- Seals a robot's connector plate against the wall of its base: 200 a year.
- Datum: the centre of the wall's opening, 280 x 126 mm with 12 mm corners.
- The wall has a milled pad there. The plate is 6 mm steel, 320 x 166 mm with 8 mm corners.
- Six M6 screws: 150 mm left and right of the centre and on the centre line, each 73 mm above and below.
- Plugs are pushed and pulled on the plate, so it must sit firmly and not rock on its seal.
- Cardboard dust outside; traces of grease inside.

Firmness rules out foam: the plate would move each time that a plug is pulled. Both faces are flat, one milled and one thick sheet, so solid rubber can seal them with little squeeze.

The choice is 2 mm NBR, which stands grease. The screws press it to 1.6 mm, a fifth of its thickness.

Its outline matches the plate and its window the opening, so a 20 mm border runs all round. The six 6.6 mm holes lie in the middle of that border. The screws come only after the plate, so two headless M6 studs, 60 mm long, first stand in the wall's upper corner threads: the gasket hangs on them by its holes, and the plate, with its cables, is slid over them. Once the other four screws hold, the last two take the studs' place. A steel-rule die cuts the frame from sheet.

The model, in FreeCAD:

```python
"""Plate gasket."""

import FreeCAD as App
import Part
from FreeCAD import Vector

CLEARANCE = {3: 3.4, 4: 4.5, 5: 5.5, 6: 6.6, 8: 9, 10: 11, 12: 13.5, 16: 17.5, 20: 24}
PANEL = (320, 166)
RUBBER_GASKET = (2, 1.6)


def grid(width, height, about=(0, 0)):
    return sorted({(about[0] + sx * width / 2, about[1] + sy * height / 2) for sx in (-1, 1) for sy in (-1, 1)})


def opening(width, height):
    """The opening in the base's wall under a cover of this size."""
    return width - 40, height - 40, 12


def rounded_plate(width, height, radius, thick):
    """A plate centred on the origin, with its upright edges rounded."""
    plate = Part.makeBox(width, height, thick, Vector(-width / 2, -height / 2, 0))
    upright = [e for e in plate.Edges if e.BoundBox.ZLength > thick / 2]
    return plate.makeFillet(radius, upright)


PANEL_SCREWS = grid(PANEL[0] - 20, PANEL[1] - 20) + grid(0, PANEL[1] - 20)
thick = RUBBER_GASKET[0]
outside = (*PANEL, 8)
window = opening(*PANEL)
screw = 6

frame = rounded_plate(*outside, thick)
holes = [Part.makeCylinder(CLEARANCE[screw] / 2, thick, Vector(x, y, 0)) for x, y in PANEL_SCREWS]
frame = frame.cut([rounded_plate(*window, thick)] + holes)

result = frame
Part.show(result)
```
